This plate closes the underside of a racing quadcopter frame and clamps four arms against an aluminium plate above. Measure from the frame's centre, x forward.

- M3 arm screws pass upward at (±27.5, ±14), and M3 root screws at (±16.7, 0). Their 5.7 mm heads bear on the underside.
- The arms cover the screw positions and leave the frame at 52.3 degrees to x. Under thrust each root presses down with about 47 N near its root screw.
- Circuit-board screws, also with 5.7 mm heads, are driven from below. They sit on the diagonals, anywhere from (±10, ±10) to (±15.25, ±15.25), and their heads must reach the plate above.
- A 20 mm strap crosses the plate at x = 0 and holds the battery underneath.
- The battery lead needs a tie point at the tail.

It lands on wet grass and stones. We need 1,500 a year, at low cost. The shop stocks no carbon or glass laminate.

The plate is flat and needs no threads, so it is routed from 2 mm glass-epoxy sheet (FR-4) in one set-up. The sheet is bought in. Phenolic laminate from stock would be cheaper, but it will not do here: it soaks up water at its cut edges and swells, and it chips and cracks on stones. It breaks in bending at roughly 100 to 140 MPa, where glass-epoxy takes about 340. The glass calls for carbide or diamond cutters and dust extraction. The plate weighs about 7.8 g, some 2 g more than in phenolic.

Six 3.2 mm holes take the M3 screws. Four diagonal slots, 6 mm wide, pass the 5.7 mm heads of the board screws in any of their positions. About 2 mm of sheet remains between each slot and the side.

The lobes at the corners reach past the arm screws, so the arms are supported on both sides of them. Near x = 0 the sides step in from 20.3 to 17.2 mm off the middle line, which keeps the strap from creeping fore and aft.

Two ears run back to x = -41.5. Each has a slot of 3 x 2.2 mm for a tie round the battery lead. Two rounded windows of 10 x 5.2 mm lie beside the centre. The top edge has a 0.4 mm chamfer, cut from the same side as everything else.

CAD program (build123d, mm):

```python
"""Bottom plate."""

from math import atan2, degrees, radians, sqrt, tan
from build123d import *

WHEELBASE = 208
MOTOR_XY = WHEELBASE / 2 / sqrt(2)  # a true X
POST_X, POST_Y = 27.5, 14
ARM_ANGLE = degrees(atan2(MOTOR_XY - POST_Y, MOTOR_XY - POST_X))  # each arm points from its standoff to its motor
ROOT_X = POST_X - POST_Y / tan(radians(ARM_ANGLE))  # two arms' centre lines cross here, on the root screw
QUARTERS = [(1, 1), (1, -1), (-1, -1), (-1, 1)]  # front left, front right, rear right, rear left
POSTS = [(sx * POST_X, sy * POST_Y) for sx, sy in QUARTERS]
ROOTS = [(ROOT_X, 0), (-ROOT_X, 0)]
STACK_SQUARES = (20, 25.5, 30.5)  # flight controller and speed controller patterns, M3
M3_CLEAR = 3.2
PLATE = 2  # glass-epoxy sheet, FR-4
EDGE = 0.4  # chamfer round the plate's top edge
FLANK_Y = 20.3
END_X = 34.6
NOTCH_X = 27
LOBE_EDGE = [(24.7, FLANK_Y, 2), (27.8, 21.6, 1.5), (END_X, 16.3, 1.5)]
LOBE_END = (END_X, 12.9, 2)
END_NOTCH = (NOTCH_X, 0, 2.5)
BOTTOM_SIDE = [(35.1, 17.4, 1.5), *LOBE_EDGE[1::-1], (12.2, FLANK_Y, 3), (9.3, 17.2, 3)]
EAR_X, EAR_INNER, EAR_OUTER, EAR_ROOT_X, EAR_R = -41.5, 6.4, 12, -30.8, 1.5
EAR_SLOT_X, EAR_SLOT = -38.7, (3, 2.2)
HEAD_SLOT = 6  # passes the heads of the stack screws
VENT_Y, VENT, VENT_R = 6.7, (10, 5.2), 2


def outline(corners, plane=Plane.XY):
    """A face bounded by straight lines, each corner rounded to its own radius."""
    with BuildSketch(plane) as face:
        with BuildLine():
            FilletPolyline(*[c[:2] for c in corners], radius=[c[2] if len(c) > 2 else 0 for c in corners], close=True)
        make_face()
    return face.sketch


def flipped(corners, sx, sy):
    """The corners mirrored into another quarter, still in the same sense."""
    return [(sx * x, sy * y, *r) for x, y, *r in corners][::sx * sy]


def both_sides(left):
    return [*left, *flipped([c for c in left if c[1]], 1, -1)]


def both_ends(front):
    return [*front, *flipped(front, -1, 1)]


def top_rim(part):
    return part.faces().sort_by(Axis.Z)[-1].outer_wire().edges()


def bottom_outline():
    ear = [(-END_X, EAR_OUTER, EAR_R), (EAR_X, EAR_OUTER, EAR_R), (EAR_X, EAR_INNER, EAR_R), (EAR_ROOT_X, EAR_INNER, EAR_R)]
    front = [END_NOTCH, LOBE_END]
    return outline(both_sides([*front, *both_ends(BOTTOM_SIDE), *ear, *flipped([END_NOTCH], -1, 1)]))


def stack_slots(width):
    """A slot along each diagonal row of stack holes."""
    near, far = STACK_SQUARES[0] / 2, STACK_SQUARES[-1] / 2
    with BuildSketch() as slots:
        for sx, sy in QUARTERS:
            SlotCenterPoint((sx * (near + far) / 2, sy * (near + far) / 2), (sx * far, sy * far), width)
    return slots.sketch


def bottom_windows():
    with BuildSketch() as windows:
        add(stack_slots(HEAD_SLOT))
        with Locations((0, VENT_Y), (0, -VENT_Y)):
            RectangleRounded(*VENT, VENT_R)
        with GridLocations(0, EAR_INNER + EAR_OUTER, 1, 2), Locations((EAR_SLOT_X, 0)):
            SlotOverall(*EAR_SLOT, rotation=90)
    return windows.sketch


with BuildPart() as plate:
    extrude(bottom_outline(), PLATE)
    chamfer(top_rim(plate), EDGE)
    extrude(bottom_windows(), PLATE, mode=Mode.SUBTRACT)
    with Locations(*POSTS, *ROOTS):
        Hole(M3_CLEAR / 2)

result = plate.part
```
